- Houses the centre-pivot bush of a scissor lift's inner arm.
- The arm is a steel box tube, 63.5 mm wide, 101.6 high, with a 12.7 wall. Datum: its outer side face.
- Bush: 65 mm outside, 77.5 long, with a flange 79 × 2.5 mm at the end toward the neighbouring arm.
- That arm runs 30 mm away, and a fixed collar on it stands 23.5 mm from the datum. The flange runs against the collar.
- Load: 120 kN across the axis, while the joint turns through 59° per lift.
- Fingers must not be trapped between the arms, so only round shapes may stand in the gap.
- Quantity: 80 a year.

The bush is longer than the arm is wide, so the boss has to reach out of it. It is 83.5 mm long: 63.5 inside the arm and a round hub of 20 outside. With the bush's flange on the hub, 1 mm stays free to the collar.

Inside the arm the boss is 75.8 mm across, for a 76 mm hole. The tube's cavity is 76.2 mm high, so this hole leaves the top and bottom walls whole, and they carry the bending. The hub is 85 mm across. Its shoulder sets the depth, its wall of 10 mm backs the bush where the pin presses hardest, and a weld runs round it.

S355 bar is turned, because it welds to the arm without trouble. The 65 mm bore has 1 mm lead-ins and is reamed in line with its fellow after welding.

CAD program (CadQuery, mm):

```python
"""Centre boss. Its hub carries the bush up to the outer arm and gives a little with the pin. Lifting five tonnes from closed, the bush
has 25 MPa on average and 98 at its edge; 120 at the proof load with worn pins.
Z starts at the arm's inner side face and points to the neighbouring arm; the datum, the outer side face, is at z = 63.5."""

import cadquery as cq

ARM = (63.5, 101.6, 12.7, 14)
BOSS_PLAY = 0.2
LEAD_IN = 1
CENTRE_BOSS, HUB_D, HUB_OUT = (76, 65, ARM[0]), 85, 20  # its hub stands out into the gap


def spun(outline):
    """Revolves a half section, given as (radius, z), about Z."""
    return cq.Workplane("XZ").polyline(outline).close().revolve(360, (0, 0), (0, 1))


hole, bore, length = CENTRE_BOSS
r, hub, b, end = (hole - BOSS_PLAY) / 2, HUB_D / 2, bore / 2, length + HUB_OUT
boss = spun([(b + LEAD_IN, 0), (r - LEAD_IN, 0), (r, LEAD_IN), (r, length), (hub, length), (hub, end - LEAD_IN), (hub - LEAD_IN, end), (b + LEAD_IN, end), (b, end - LEAD_IN), (b, LEAD_IN)])

result = boss
```
